Dust must not enter a gauge case where its round stem passes through the wall. The wall is a cylinder of 158.4 mm outside diameter and 0.6 mm sheet, with a 25 mm hole; the stem's neck is 21 mm across and centred in it, and during assembly a 20 mm thread is pushed through first, tilted by 16°. Outside the wall a bezel leaves room to 14.2 mm from the stem's axis; the place sees -60 to +60 °C and no pressure, and 10,000 gauges are built a year.

The gap is 2 mm wide and lies in a curved wall, and the stem arrives at an angle. A soft ring that buttons into the hole deals with all three, and needs no fastener. EPDM is press moulded; it stiffens toward -60 °C, but nothing moves here in service.

The groove is 0.6 mm wide, like the sheet, and 25 mm across at its bottom, like the hole. A 1 mm lip on each side, 27.5 mm across, overlaps the edge by 1.25 mm and stays inside the bezel's 14.2 mm. Both lips are curved to the wall's radius; flat ones would stand off at two sides.

The bore is 20.5 mm. The 20 mm thread passes with a little stretch while it is tilted, and the 21 mm neck is gripped by 0.25 mm all round. The lips are small enough undercuts for the rubber to be pulled out of a simple mould.

The model, in OpenSCAD:

```openscad
// Stem seal. A grommet whose two lips follow the case wall

$fn = 96;

SHELL_T = 0.6;
CASE_D = 158.4;
STEM_HOLE = 25;
SEAL_D = 27.5;
SEAL_LIP = 1;
SEAL_SQUEEZE = 0.25;
NECK_D = 21;

outside = CASE_D / 2;
inside = CASE_D / 2 - SHELL_T;
eps = 0.01;

// Round piece of diameter d, cut from a tube that is coaxial with the case
module layer(d, r0, r1) {
    intersection() {
        translate([0, 0, outside])
            rotate([90, 0, 0])
                linear_extrude(height = 2 * SEAL_D, center = true)
                    difference() {
                        circle(r1, $fn = 720);
                        circle(r0, $fn = 720);
                    }
        cylinder(d = d, h = SEAL_D, center = true);
    }
}

difference() {
    union() {
        layer(SEAL_D, outside, outside + SEAL_LIP);
        // The neck runs slightly into both lips
        layer(STEM_HOLE, inside - eps, outside + eps);
        layer(SEAL_D, inside - SEAL_LIP, inside);
    }
    cylinder(r = NECK_D / 2 - SEAL_SQUEEZE, h = SEAL_D, center = true);
}
```
